- Closes the wiring room in a robot's foot from below, so that hose water stays out and a technician can get in.
- Datum: the foot's mounting face, z = 0, z upward.
- It goes into a round well, 85 mm across, whose flat ceiling is at z = 22.
- The room's opening in that ceiling is 70 mm across.
- The ceiling has four M3 threads, 7 mm deep, on a 76 mm circle, the first at 45°.
- A flat rubber gasket lies between, 0.85 mm thick when squeezed.
- Water leaves the well by an arch in the foot's rim, 14 mm high; nothing may hang into its path.
- No load beyond gasket and water pressure.
- 1,000 a year, indoors, IP66.

The plate only has to stay flat and press a gasket, so a plain disc will do. I cut it by laser from 3 mm 5052-H32 sheet, which needs no tool at 1,000 a year, then tumble and anodise it against standing water.

It is 84 mm across, 0.5 mm clear of the well all round. Four 3.4 mm holes on the 76 mm circle leave 2.3 mm to the edge. The screws stand 54 mm apart, and 3 mm of sheet keeps the disc stiff between them.

Its underside lies at 22 − 0.85 − 3 = 18.15 mm. The heads of M3 cap screws hang 3 mm lower, at 15.15 mm, still above the drain arch. Screws 10 mm long reach 6.15 mm into the threads. With no bend or pocket, either face can go up.

The part in build123d (millimetres):

```python
"""Base plate. Closes the foot. Drawn with its underside at z = 0, which lies 18.15 above the foot's mounting face"""

from build123d import *

CLEARANCE = {2: 2.4, 2.5: 2.9, 3: 3.4, 4: 4.5, 5: 5.5, 6: 6.6}
COVER_D = 84
COVER_T = 3
COVER_M = 3
COVER_SCREWS = 4
COVER_CIRCLE = 76
COVER_START = 45
CUT = Mode.SUBTRACT


def ring_of(d, count, start=0):
    """Places on a bolt circle."""
    return [Rot(0, 0, start + 360 * k / count) * Pos(d / 2, 0) for k in range(count)]


COVER_RING = ring_of(COVER_CIRCLE, COVER_SCREWS, COVER_START)

with BuildPart() as part:
    with BuildSketch():
        Circle(COVER_D / 2)
        with Locations(COVER_RING):
            Circle(CLEARANCE[COVER_M] / 2, mode=CUT)
    extrude(amount=COVER_T)

result = part.part
```
